A bench-top vaporizer has hot and live parts on an open chassis. It needs a cover for top and both sides that comes off for service.

Datum: middle of the chassis floor's underside, y to the rear, z up.

- Chassis floor: 337 mm wide, with side rims 30 mm high.
- Rear wall: 333.7 mm wide, inner face at y = 170.5, top edge at z = 303. Two M4 screws come through it at x = ±120, z = 294. Toothed washers under their heads bite through the wall's paint and earth the cover.
- Front panel: rear face at y = -169, top edge at z = 303. One M3 screw comes through it at x = 0, z = 296.
- A front frame slips over the cover. Its inside is 340.4 mm wide and reaches z = 305.2, and its rims reach back to y = -162.
- Press nuts need holes of 5.4 mm (M4) and 4.2 mm (M3).
- No gap at the sides may show the inside.

40 a year.

Top and sides in one piece leave no seams between them to look through, and the cover lifts straight off once the front frame and the two rear screws are out. I fold it from 1.5 mm DC01 and powder coat it. The nuts' threads must stay free of powder, because the rear screws earth the cover.

Outside it is 340 mm wide, so its sides close over the 337 mm chassis and the front frame still slips on. The top lies at z = 305 and clears the edges of panel and rear wall by 0.5 mm.

Short rims, 18 mm deep, fold down at front and back. They fit between panel and rear wall, 339.5 mm apart, and carry the press nuts. The screws therefore go in from outside, with no loose nut to hold.

The sides are 293 mm deep and end 12 mm above the chassis's underside. That shortens the legs enough to clear the press brake's ram at the second fold. They still overlap the 30 mm rims by 18 mm, so nothing shows at the bottom. At the front, the frame covers their edges.

The rear corners need a lip. Plain sides end at y = 168.85, 1.65 mm short of the rear wall, whose edges stand 1.65 mm inside them. That leaves a slit 2.3 mm wide at each corner, from z = 30 to 287, and the inside shows through it. So each side runs back to y = 170.5 and folds inward there in a 10 mm lip, from z = 30.5 up to the rear rim. The lip lies against the wall's inner face and overlaps it by nearly 7 mm. Of the slit, only the 0.5 mm that clears the chassis's rim stays open, a pinhole too small to look through. The lip starts 18.5 mm above the side's end, so it comes no nearer the ram than that end does.

The part in OpenSCAD (millimetres):

```openscad
// Vaporizer hood.

$fn = 96;

SHEET = 1.5;
CLINCH_HOLE_M3 = 4.2;
CLINCH_HOLE_M4 = 5.4;
VAP_W = 340;
VAP_D = 344;
VAP_H = 305;
VAP_FACE = SHEET - VAP_D / 2;
VAP_BACK = VAP_D / 2;
HOOD_RIM = 18;
HOOD_EDGE = 12;  // the hood's sides end above the floor, to clear the brake's ram
HOOD_LIP = 10;  // folded inward at the sides' rear edges, to close the corners
LIP_FOOT = 30.5;  // the lips start above the chassis's rims
BEZEL_SCREWS = [[0, 296]];
HOOD_SCREWS = [[-120, 294], [120, 294]];

front = VAP_FACE + SHEET;
back = VAP_BACK - SHEET;
eps = 0.1;

function arc(x, y, r, from, to, steps = $fn / 4) =
    [for (i = [0 : steps]) let (a = from + (to - from) * i / steps) [x + r * cos(a), y + r * sin(a)]];

// Round holes along y, at [x, z] spots.
module holes(d, start, end, spots) {
    for (spot = spots)
        translate([spot[0], end + eps, spot[1]])
            rotate([90, 0, 0])
                cylinder(d = d, h = end - start + 2 * eps);
}

// Section of a rim folded up from the floor, with an inside radius of one thickness.
module folded(reach, height, t) {
    polygon(concat(
        [[reach - 3 * t, 0]],
        arc(reach - 2 * t, 2 * t, 2 * t, -90, 0),
        [[reach, height], [reach - t, height]],
        arc(reach - 2 * t, 2 * t, t, 0, -90),
        [[reach - 3 * t, t]]
    ));
}

// A floor with rims folded up (front, right, back and left), relieved and closed at the corners.
module pan(length, width, rims, t) {
    translate([-length / 2 + 2 * t, -width / 2 + 2 * t, 0])
        cube([length - 4 * t, width - 4 * t, t]);
    for (side = [0 : 3]) {
        height = rims[side];
        half = (side % 2 == 1 ? width : length) / 2;
        reach = (side % 2 == 1 ? length : width) / 2;
        rotate([0, 0, 90 * side]) rotate([90, 0, -90]) {
            linear_extrude(height = 2 * (half - 2 * t), center = true)
                folded(reach, height, t);
            linear_extrude(height = 2 * (half - t - 0.15), center = true)
                translate([reach - t, 2 * t])
                    square([t, height - 2 * t]);
        }
    }
}

// The lip on the right side's rear edge, which lies against the rear wall's inner face.
module lip() {
    translate([VAP_W / 2, 0, LIP_FOOT])
        rotate([0, 0, 90])
            linear_extrude(height = VAP_H - HOOD_RIM - 0.15 - LIP_FOOT)
                folded(back, HOOD_LIP, SHEET);
}

module hood() {
    difference() {
        translate([0, (front + back) / 2, VAP_H])
            rotate([180, 0, 0])
                pan(VAP_W, back - front,
                    [HOOD_RIM, VAP_H - HOOD_EDGE, HOOD_RIM, VAP_H - HOOD_EDGE], SHEET);
        holes(CLINCH_HOLE_M3, front, front + SHEET, BEZEL_SCREWS);
        holes(CLINCH_HOLE_M4, back - SHEET, back, HOOD_SCREWS);
        // Beside the lips, the flat sides end where the folds begin.
        translate([-VAP_W / 2 - eps, back - 2 * SHEET, LIP_FOOT - 0.15])
            cube([VAP_W + 2 * eps, SHEET, VAP_H - HOOD_RIM - LIP_FOOT + 0.15]);
    }
    lip();
    mirror([1, 0, 0]) lip();
}

hood();
```
